The two metal shells of an optical module meet in a flat joint 1.75 mm above its underside, and radio noise must not get out along it. The lower shell has a groove for a seal, 0.6 wide and 0.5 deep, that runs down both sides at 6.1 from the centre line, from 36.2 to 5.8 mm behind the cage stop, and across at 5.8 with corners of 0.8 radius. Over the cross run lies a loose metal piece, its underside level with the joint, which the seal must press upward. Under that piece the shell's face lies 0.1 below the joint, so the groove there is only 0.4 deep, its bottom at the same level. Four small screws close the shells, so the seal has to yield easily; 200,000 modules a year need one each, bonded in before closing.

A U-shaped bead in one piece has no joints to leak at the corners. It is silicone filled with nickel-graphite, soft enough for small screws and conductive from shell to shell. It is compression moulded, parted at the middle of its height.

The section is 0.5 wide and 0.6 high. In a groove 0.5 deep it stands 0.1 proud, so closing the shells squeezes it by 17 per cent. The same 0.1 pushes the loose piece up.

Rubber changes shape but hardly its volume, so it needs somewhere to go. With its edges rounded 0.2 the bead fills 0.27 mm² of a groove of 0.30, with 0.05 free on each side. Under the loose piece the groove itself holds 0.24, and the 0.1 gap above it takes the rest. The shells can then close fully, metal to metal.

The part in OpenSCAD (millimetres):

```openscad
// Seam gasket.

$fn = 96;

SEAM_Z = 1.75;
BEAD = [0.5, 0.6, 0.2];
BEAD_X = 6.1;
BEAD_Y = [5.8, 36.2];
BEAD_R = 0.8;
GROOVE_DEEP = 0.5;
BEAD_Z = SEAM_Z - GROOVE_DEEP + BEAD[1] / 2;
eps = 0.001;

module bead() {
    offset(r = BEAD[2])
        offset(delta = -BEAD[2])
            square([BEAD[0], BEAD[1]], center = true);
}

module side() {
    translate([BEAD_X, BEAD_Y[1], 0])
        rotate([90, 0, 0])
            linear_extrude(height = BEAD_Y[1] - BEAD_Y[0] - BEAD_R + eps)
                bead();

    translate([BEAD_X - BEAD_R, BEAD_Y[0] + BEAD_R, 0])
        rotate([0, 0, -90])
            rotate_extrude(angle = 90)
                translate([BEAD_R, 0])
                    bead();
}

module across() {
    translate([0, BEAD_Y[0], 0])
        rotate([90, 0, 90])
            linear_extrude(height = 2 * (BEAD_X - BEAD_R + eps), center = true)
                bead();
}

// The seam gasket's way: along one side, across under the loose metal piece, and back along the other.
translate([0, 0, BEAD_Z])
    union() {
        mirror([1, 0, 0]) side();
        across();
        side();
    }
```
